A pool's rim joints are hidden by a domed cap, open underneath. Close it from below and pull the cap down with the same piece.

Datum: the cap's centre and the top of the rim, with y outward and heights negative downward. The cap's lower edge is at -58, 226 mm wide, and its front runs in an arc from y = 90.5 at the sides to 125 in the middle. Its wall is 3 mm thick. At (0, 74) it has a blind boss with a 3.8 mm pilot, 12.4 mm deep, starting at -1. Beneath the boss lies a steel plate with a 5.5 mm hole and its underside at -3.

Columns come up from below. They differ, but none reaches beyond 61 mm either side or y = 46. The longest screw we stock is 4.8 x 60 mm. Sun and splashes, with fingers feeling underneath. 96,000 a year.

It is a shallow dish in UV-stabilised PP, 10 mm deep with a 3 mm skin and a 4 mm edge radius for the fingers. Its outline follows the cap's front. At the back a notch 128 mm wide, reaching to y = 48, clears every column by at least 2 mm. Without a drain, splashes that get past the cap would stand 7 mm deep in the dish, so its floor has two 6 mm holes, at (±88, 20).

Tightening a screw through an empty cap would only bend both shells. So a hollow boss rises 65 mm from the dish's underside and bears on the steel plate, which takes the clamping force.

A 60 mm screw is too short to start at the dish's face. I sink its head in a well 18 mm deep, at -50, and the point then runs 11 mm into the cap's boss.

Four tabs, 18 mm wide, stand 7 mm above the rim of the dish and enter the cap, to keep the front edges in line while one hand holds the screwdriver. Plain tabs would stand up to 2 mm clear of the cap's wall, and the edges could end up as far out of line. Moving the tabs 1 mm outward would leave a slot only 0.6 mm wide at the dish's floor, too thin for the mould's steel. Instead, each tab has an upright rib on the middle of its outer face, 1.2 mm thick and standing 1 mm out, which below the rim runs on into the dish's wall. That leaves at most 1 mm of play. Injection moulding suits the count, with 3° of draft on the sides.

The part in FreeCAD (millimetres):

```python
"""Cap cover, drawn upside down: z = 0 is the dish's rim, at -58 in the brief, and z runs downward."""

import math

import FreeCAD as App
import Part
from FreeCAD import Vector

TAP_CLEAR = 5.5
PLATE_T = 2
LEDGE_T = 1
SKIN, DRAFT, EDGE_R = 3, 3, 4
CAP_W = 220
CAP_DROP = 58
CAP_SIDE, CAP_MIDDLE = (-91.5, 91.5, 6, 14, 25), (-102, 124, 15, 24, 42)  # inner edge, nose, top, and the radii of both shoulders
CAP_SCREW = (0, 74)
WELL_D = 10.6
WELL_H = 18
COVER_H, COVER_NOTCH, COVER_TABS = 10, (64, 48), (0.12, 0.37, 0.63, 0.88)
COVER_BOSS = COVER_H + CAP_DROP - LEDGE_T - PLATE_T
RIB_T = 1.2  # of the ribs that bring the tabs closer to the cap's wall
DRAIN, DRAIN_D = (88, 20), 6  # one at each side


def both_sides(half):
    return [(-p[0], *p[1:]) for p in reversed(half)] + list(half)


def cover_outline(inset, z=0):
    side, x, (notch_x, notch_y) = CAP_SIDE[1] - 1, CAP_W / 2 + 3, COVER_NOTCH
    tip = CAP_MIDDLE[1] + 1
    r = 8  # of every corner

    # the nose's arc runs through both side corners and the tip
    nose_r = (x**2 + (tip - side) ** 2) / (2 * (tip - side))
    lean = math.acos((x - r) / (nose_r - r))
    shoulder_y = tip - nose_r + (nose_r - r) * math.sin(lean)

    half = []
    for cx, cy, radius, start, end in (
        (notch_x - r, notch_y - r, r + inset, math.pi / 2, 0),
        (notch_x + r, r, r - inset, math.pi, 1.5 * math.pi),
        (x - r, r, r - inset, -math.pi / 2, 0),
        (x - r, shoulder_y, r - inset, 0, lean),
    ):
        for angle in (start, (start + end) / 2, end):
            half.append((cx + radius * math.cos(angle), cy + radius * math.sin(angle), z))

    points = [Vector(*p) for p in both_sides(half)]
    edges = []
    for i in range(0, len(points), 3):
        if i > 0:
            edges.append(Part.LineSegment(points[i - 1], points[i]).toShape())
        edges.append(Part.Arc(points[i], points[i + 1], points[i + 2]).toShape())
    edges.append(Part.Arc(points[-1], Vector(0, tip - inset, z), points[0]).toShape())
    return Part.Wire(edges)


def cover_form(inset=0):
    """The dish, upside down."""
    height = COVER_H - inset
    top_inset = inset + height * math.tan(math.radians(DRAFT))
    form = Part.makeLoft([cover_outline(inset), cover_outline(top_inset, height)], True, True)
    top_edges = [e for e in form.Edges if e.CenterOfMass.z > height - 0.01]
    return form.makeFillet(EDGE_R - inset, top_edges)


def cover_well():  # for the screw's head
    return Part.makeCone(
        WELL_D / 2, WELL_D / 2 + 0.5, WELL_H, Vector(*CAP_SCREW, COVER_H - WELL_H), Vector(0, 0, 1)
    )


def hanging_cone(r1, r2, height):
    return Part.makeCone(r1, r2, height, Vector(*CAP_SCREW, COVER_H), Vector(0, 0, -1))


def hanging_bar(root, along, length, deep, high, out=0):
    """A bar with 1 degree of draft, its length along the given direction."""
    x, y, s = length / 2, deep / 2, high * math.tan(math.radians(1))
    bar = Part.makeWedge(-x, 0, out - y, out - y + s, -x + s, x, high, out + y, out + y - s, x - s)
    hang = App.Placement(Vector(0, 0, 0), App.Rotation(Vector(1, 0, 0), -90))
    bar.Placement = App.Placement(root, App.Rotation(Vector(1, 0, 0), along)).multiply(hang)
    return bar


nose = max(cover_outline(SKIN + 3).Edges, key=lambda e: e.Length)
cover = cover_form().cut(cover_form(SKIN))
for at in COVER_TABS:
    parameter = nose.FirstParameter + at * (nose.LastParameter - nose.FirstParameter)
    spot = nose.valueAt(parameter) + Vector(0, 0, COVER_H - SKIN)
    along = nose.tangentAt(parameter)
    along = along if along.x > 0 else along * -1  # so that the rib's y points outward
    cover = cover.fuse(hanging_bar(spot, along, 18, 2, 14))
    for out, deep, high in ((1, 2, 14), (2, 3, 7)):  # the rib, 1 mm proud of the tab, and its link to the dish's wall below the rim
        root = spot + Vector(0, 0, 1)  # 1 mm deep in the floor
        cover = cover.fuse(hanging_bar(root, along, RIB_T, deep, high, out))
cover = (
    cover.fuse(hanging_cone(8.5, 7.8, WELL_H + 2.5))
    .fuse(hanging_cone(6.2, 5.4, COVER_BOSS))
    .cut(hanging_cone(TAP_CLEAR / 2, TAP_CLEAR / 2 + 0.6, COVER_BOSS))
    .cut(cover_well())
)
for x, y in both_sides([DRAIN]):
    cover = cover.cut(Part.makeCylinder(DRAIN_D / 2, COVER_H + 1, Vector(x, y, 0)))

result = cover.removeSplitter()
Part.show(result)
```
